Under the lid of a litter box hangs a deodoriser cartridge, 60 mm across, 16 mm high and 40 g in weight. The owner changes it every month or so with the lid swung up by 100 degrees, without tools, and it must not fall out when the lid is dropped shut. Design what holds it. Take the cartridge's axis and the lid's underside as datum. The lid offers two bosses, 6 mm across and cored for 2.9 mm screws, 38 mm to the left and right of that axis, which end 9 mm below the underside. The lid's hinge is at the rear, and the cartridge works through its lower face. The air is damp and holds some ammonia. Quantity: 60,000 a year.

With the lid up, its front edge points at the ceiling. A pocket that is open to the front then becomes a cup: the cartridge rests on the rear wall and slides up and out.

The pocket is 60.8 mm wide, and its floor lies 18 mm below the lid, which leaves about 2 mm above the cartridge. That is enough to lift it over a ridge, 1.1 mm high and 30 mm long, at the front edge. The ridge keeps it in when the lid slams.

A 52 mm hole in the floor opens most of the cartridge's lower face to the air and leaves a ledge of 4 mm to carry it. Two ears, 86 mm over their ends, meet the lid's bosses.

ABS with 2 mm walls is ample for 40 g. The front edges lean by 3.5 degrees, because the mould's halves shut on each other there.

The model, in build123d:

```python
"""Deodoriser holder. With the lid open the deodoriser slides up out of it.
Drawn with the lid shut: X runs rearward, Z up. The cartridge's axis stands at x = 640, y = 0; the lid's underside lies at z = 592."""

from math import radians, tan
from build123d import *

THIN_WALL = 2
DRAFT = 0.7
SHUT_OFF = 3.5  # the lean of an edge along which a mould's halves shut on each other
DOWN = (0, 0, -1)
SIDES = (1, -1)
SIDE_VIEW = Plane.XZ
SMALL = (2.9, 2.3, 3.3, 6)
DEODORISER_X, DEODORISER_Z = 640, 590
HOLDER_SCREWS = [(DEODORISER_X, s * 38, DEODORISER_Z - 7) for s in SIDES]


def cut(*tools):
    add(list(tools), mode=Mode.SUBTRACT)


def rod(at, way, d, length):
    return Solid.make_cylinder(d / 2, length, Plane(at, z_dir=way))


def outline(points, radii=()):
    """A polygon in XY; radii maps the number of a corner to its fillet."""
    area = sum(a[0] * b[1] - a[1] * b[0] for a, b in zip(points, [*points[1:], points[0]]))
    face = Face(Wire.make_polygon([(*p, 0) for p in (points if area > 0 else points[::-1])]))
    for k, r in dict(radii).items():
        face = face.fillet_2d(r, [face.vertices().sort_by_distance((*points[k], 0))[0]])
    return face


def rounded(x0, x1, y0, y1, r):
    return outline([(x0, y0), (x1, y0), (x1, y1), (x0, y1)], {k: r for k in range(4)} if r > 0 else ())


def prism(face, z0, z1, on=Plane.XY, draft=0.0):
    """A face in XY, laid on a plane and drawn from z0 to z1, narrowing by its draft."""
    body = Solid.extrude(face, (0, 0, z1 - z0))
    if draft:
        walls = [f for f in body.faces() if abs(f.normal_at().Z) < 0.5]
        body = body.draft(walls, Plane((0, 0, 0), z_dir=(0, 0, z1 - z0)), draft)
    return on.offset(z0) * body


def tub(x0, x1, y0, y1, r, z0, z1, inset=0.0, draft=DRAFT, on=Plane.XY):
    """A rounded box that has its sizes, less inset, at z0 and narrows by its draft toward z1."""
    (x0, x1), (y0, y1) = sorted((x0, x1)), sorted((y0, y1))
    if z1 < z0:
        (y0, y1), on, z0, z1 = (-y1, -y0), Plane(on.origin, on.x_dir, -on.z_dir), -z0, -z1
    return prism(rounded(x0 + inset, x1 - inset, y0 + inset, y1 - inset, r and r - inset), z0, z1, on, draft)


def holder_room(t, front):
    """The deodoriser's place under the lid, t into the holder's wall, from a front edge."""
    r, top, floor = 30.4 + t, HOLDER_SCREWS[0][2], DEODORISER_Z - 16
    return prism(outline([(front, -r), (DEODORISER_X + r, -r), (DEODORISER_X + r, r), (front, r)], {1: r - 1, 2: r - 1}), top, floor - t, draft=DRAFT)


def holder_mouth():
    """All in front of the holder. Its edge leans, for the mould's halves shut there."""
    front, top, low = DEODORISER_X - 34, HOLDER_SCREWS[0][2], DEODORISER_Z - 16 - THIN_WALL
    return prism(outline([(front - 40, low), (front, low), (front + (top - low) * tan(radians(SHUT_OFF)), top), (front - 40, top)]), -80, 80, SIDE_VIEW)


front, top, floor = DEODORISER_X - 34, HOLDER_SCREWS[0][2], DEODORISER_Z - 16
with BuildPart() as holder:
    add(holder_room(THIN_WALL, front - 2))
    add(tub(DEODORISER_X - 8, DEODORISER_X + 8, -43, 43, 4, top, top - THIN_WALL))
    cut(holder_room(0, front - 5), holder_mouth())
    add(tub(front + 1, front + 3.6, -15, 15, 0, floor - 0.5, floor + 1.1, draft=20))
    cut(rod((DEODORISER_X, 0, floor), DOWN, 52, THIN_WALL), *[rod(at, DOWN, SMALL[2], THIN_WALL) for at in HOLDER_SCREWS])

result = holder.part
```
